- Job: cover the open top of an outdoor drive box and keep rain off its door joint and rear wall.
- Datum: the box's rear, left, top corner. The box is 338 mm wide and 168 mm deep, with 2 mm stainless walls whose top edges are level. The roof is welded to them.
- The door's face is 172 mm in front of the datum, and its top edge is folded forward to 182 mm, 0.5 mm below the box's top. The door is pulled 16 mm straight forward before it comes free.
- Behind the box, a tank wall stands 25 mm away. Fixing bosses cross that gap, 34 mm and more below the top. An interlock bar moves in it too, 8.8 mm behind the box, and its upper edge rises to 11 mm below the box's top. The bar's pin reaches nearer to the box, but stays 18 mm below the top.
- Rain and wind; nobody stands on it.
- Quantity: 1,500 a year.

Rain must fall clear of the door joint in front and must not creep down the rear wall. A single sheet of 2 mm 304 does both, but for drops that cling to its front edge. It is laser-cut, folded once, and welded to walls of the same steel and thickness.

The sheet is 346 mm wide and overhangs each side by 4 mm. In front it reaches 184 mm from the datum, 2 mm past the door's top fold.

At the rear it runs 5 mm past the box and turns down, with its edge 12 mm below the top face. That drip edge hangs 3 mm off the rear wall and ends well above the bosses. Its outer face clears the interlock bar by 3.8 mm.

The front edge stays flat on purpose. The door's top fold lies just under the roof, so a lip hanging there would block the door as it is pulled forward. But clinging drops can be drawn through the 0.5 mm slot over the fold, back to the joint. There the roof as drawn misses its job, and the door's foam gasket has to keep them out of the box.

So the sheet must reach 10 mm further, to 194 mm from the datum, and stay flat. Drops then hang 12 mm in front of the fold and fall clear of it. The disconnector's hand lever swings past the roof 205 mm in front of the datum, and still clears the longer sheet by 11 mm. What wind blows back along the underside is left to the gasket.

CAD program (FreeCAD, mm):

```python
"""Box roof, in the whole product's axes.

The box's rear wall is at y = 305, its sides at x = -212 and 126, its top edges at z = 440.
y runs toward the door: "front" below is the rear lip's outer face, "back" the edge over the door.
"""

import math
import FreeCAD as App
import Part
from FreeCAD import Vector

BOX_X, BOX_Y, BOX_Z, BOX_T = (-212, 126), (305, 471), (190, 440), 2

top = BOX_Z[1] + BOX_T
x = BOX_X[0] - 4
front, back = BOX_Y[0] - 5, BOX_Y[1] + 18
radius = BOX_T  # inside the bend
outer = radius + BOX_T
bend_y, bend_z = front + outer, top - outer


def bend(r):
    """Quarter arc about the bend's centre, from the roof down to the lip."""
    d = r * math.sqrt(0.5)
    return Part.Arc(
        Vector(x, bend_y, bend_z + r),
        Vector(x, bend_y - d, bend_z + d),
        Vector(x, bend_y - r, bend_z),
    ).toShape()


# Section of a bent sheet
roof_end = Part.makePolygon([
    Vector(x, bend_y, top - BOX_T),
    Vector(x, back, top - BOX_T),
    Vector(x, back, top),
    Vector(x, bend_y, top),
])
lip = Part.makePolygon([
    Vector(x, front, bend_z),
    Vector(x, front, top - 12),
    Vector(x, front + BOX_T, top - 12),
    Vector(x, front + BOX_T, bend_z),
])
section = Part.Wire(roof_end.Edges + [bend(outer)] + lip.Edges + [bend(radius)])

result = Part.Face(section).extrude(Vector(BOX_X[1] - BOX_X[0] + 8, 0, 0))
Part.show(result)
```
